Design the low rail that joins the front and rear legs on each side of a vibration isolation frame. It stiffens the frame fore and aft and carries one side of the equipment trays.

- Leg faces 762 mm apart; each leg is 152.4 mm square, its corners rounded to 12.7 mm
- Top of the rail 168.3 mm above the floor, level with the trays; outer face flush with the legs
- Three tray supports on the inner face, 270 and 10 mm in front of the rail's middle and 134 mm behind it; the trays carry a 10.5 kg transformer
- Stage motion pushes the frame with up to 600 N fore and aft, 770 mm above the floor, shared by its two sides
- On the left side, an M6 earth stud stands on top at mid length
- The finished stand is stress relieved in a furnace
- Clean room, wiped with alcohol
- Yearly need: 80

The rail is there for stiffness. Each side of the frame sees 300 N x 0.77 m = 231 N·m. Even if one rail end took all of it, a section modulus of 35 cm³ keeps the stress near 7 MPa.

I use rectangular steel tube, 127 x 63.5 mm with a 4.76 mm wall, sawn square to 762 mm. A solid bar of the same height and weight would have about half the bending stiffness. As the rail is flush with the legs, its outer edge meets their rounded corners, and a flare weld fills the gap there.

Welding to the legs closes both ends. An 8 mm hole underneath, where wiping liquid cannot run in, vents the tube in the furnace.

The earth stud's M6 thread goes straight through the top wall, which gives it nearly five turns. Both rails have it, so one part serves either side. On the right, though, no stud fills the 6 mm hole, and wiping alcohol would run into the tube. So an M6 x 8 stainless button-head screw on a sealing washer closes it there. Under a 1.5 mm washer the screw still reaches 6.5 mm down, through the whole wall. It goes in last, as the washer's rubber would not survive the furnace.

CAD program (build123d, mm):

```python
"""Lower side rail."""

from build123d import *

LEG = 152.4
LEG_X = 587.4
LEG_Y = 457.2
RAIL_W = 127
RAIL_WALL = 4.76
VENT = 8
LOWER_H = 63.5
SIDE_RAIL = 2 * LEG_Y - LEG
RAIL_X = LEG_X + (LEG - RAIL_W) / 2
SIDE_STUD = (-RAIL_X, 0)
UP = (0, 0, 1)
DOWN = (0, 0, -1)
RIGHT = (1, 0, 0)
REAR = (0, 1, 0)
BELOW = (Align.CENTER, Align.CENTER, Align.MAX)


def spot(x, y, z, way=UP, across=None):
    """A place on a face that looks along way; holes and screws run the other way."""
    return Location(Plane((x, y, z), x_dir=across or (REAR if way[0] else RIGHT), z_dir=way))


def drill(places, d, depth):
    with Locations(*places):
        Cylinder(d / 2, depth, align=BELOW, mode=Mode.SUBTRACT)


def tube_section(w, h, wall):
    with BuildSketch() as section:
        RectangleRounded(w, h, 2 * wall)
        RectangleRounded(w - 2 * wall, h - 2 * wall, wall, mode=Mode.SUBTRACT)
    return section.sketch


def rail(length, w, h, wall):
    """A tube along x with its top on z = 0, vented underneath."""
    with BuildPart() as tube:
        extrude(Plane.YZ * Pos(0, -h / 2) * tube_section(w, h, wall), length / 2, both=True)
        drill([spot(0, 0, -h, DOWN)], VENT, wall)
    return tube.part


with BuildPart() as tube:
    add(rail(SIDE_RAIL, RAIL_W, LOWER_H, RAIL_WALL))
    drill([spot(SIDE_STUD[1], 0, 0)], 6, RAIL_WALL)  # for an earth stud; on the right, a screw on a sealing washer closes it

result = tube.part
```
